At each corner, a drone's cargo tray is tied to a leg that leans outward by 21.5°. The part between them is wanted here.

Datum: the corner hole in the tray, at the tray's underside; x outward, z up.
- Tray: 5.5 mm hole for an M5 bolt; its edge is 14 mm outboard.
- Leg: a clamp with a flat seat of 14 x 14 mm, parallel to the leg and facing inward. The seat's centre, with an M5 thread, is at x = 34.9, z = -21.4.
- Load: 390 N downward at the tray hole. This is a quarter of 50 kg at 3.2 g, as if the tray's other supports gave no help.
- Cargo hangs further inboard than x = -40.
- Rain and mud, -20 to 60 °C.
- 400 a year.

Two flat seats at an odd angle call for a strip with one bend. It is laser-cut from 5 mm sheet with both holes in it, then bent by 68.5°, so the leg's lean costs no machining.

The load hangs 34.9 mm inboard of the clamp's screw: 390 N x 34.9 mm = 13.6 N m. The weakest section is at that screw's hole, where 24.5 mm of the 30 mm width is left. Stress there is about 133 MPa, and 5052-H32 yields at 193 MPa. In 4 mm sheet it would be 208 MPa, too much.

An inside radius of 7.5 mm, one and a half times the thickness, keeps the bend from cracking. The bend ends more than 7 mm before the clamp's seat begins, so the strip lies flat on it. The upper leg stops 9.5 mm past the tray hole, well clear of the cargo.

The part in CadQuery (millimetres):

```python
"""Tray bracket. Its origin is where the planes of the tray's underside and the clamp's seat meet, 26.5 outboard of the tray hole."""

import math
import cadquery as cq

ARM_Z = 900  # arm plane above the floor
CLEAR = {3: 3.4, 4: 4.5, 5: 5.5, 6: 6.6}
PLATE_T, HUB_GAP = 3, 64
HUB_BOTTOM = -HUB_GAP / 2 - PLATE_T
LEG_LEAN = 21.5
LEG_X = 162
SIN_LEAN, COS_LEAN = math.sin(math.radians(LEG_LEAN)), math.cos(math.radians(LEG_LEAN))
CLAMP_FACE = 22
TRAY_Z = 593
TRAY_SCREW_X = 219
BRACKET_T, BRACKET_R, BRACKET_W, BRACKET_FLAT, BRACKET_DROP, BRACKET_SCREW = 5, 7.5, 30, 36, 33, 23
BRACKET_X = LEG_X + (ARM_Z + HUB_BOTTOM - TRAY_Z) * SIN_LEAN / COS_LEAN - CLAMP_FACE / COS_LEAN


def drill(plane, d, depth):
    """A cylinder that starts at a plane's origin and runs against its normal."""
    return cq.Workplane(plane).circle(d / 2).extrude(-depth)


t = BRACKET_T
tip, knee = (SIN_LEAN * BRACKET_DROP, -COS_LEAN * BRACKET_DROP), -t * math.tan(math.radians(45 - LEG_LEAN / 2))
corners = [(-BRACKET_FLAT, 0), (-BRACKET_FLAT, -t), (knee, -t), (tip[0] - COS_LEAN * t, tip[1] - SIN_LEAN * t), tip, (0, 0)]

tray_seat = cq.Plane(origin=(TRAY_SCREW_X - BRACKET_X, 0, 0), xDir=(1, 0, 0), normal=(0, 0, 1))
clamp_seat = cq.Plane(
    origin=(SIN_LEAN * BRACKET_SCREW, 0, -COS_LEAN * BRACKET_SCREW),
    xDir=(0, 1, 0),
    normal=(COS_LEAN, 0, SIN_LEAN),
)

result = (
    cq.Workplane("XZ")
    .polyline(corners)
    .close()
    .extrude(BRACKET_W / 2, both=True)
    .edges(cq.selectors.NearestToPointSelector((knee, 0, -t)))
    .fillet(BRACKET_R)
    .edges(cq.selectors.NearestToPointSelector((0, 0, 0)))
    .fillet(BRACKET_R + t)
    .cut(drill(tray_seat, CLEAR[5], t))
    .cut(drill(clamp_seat, CLEAR[5], t))
)
```
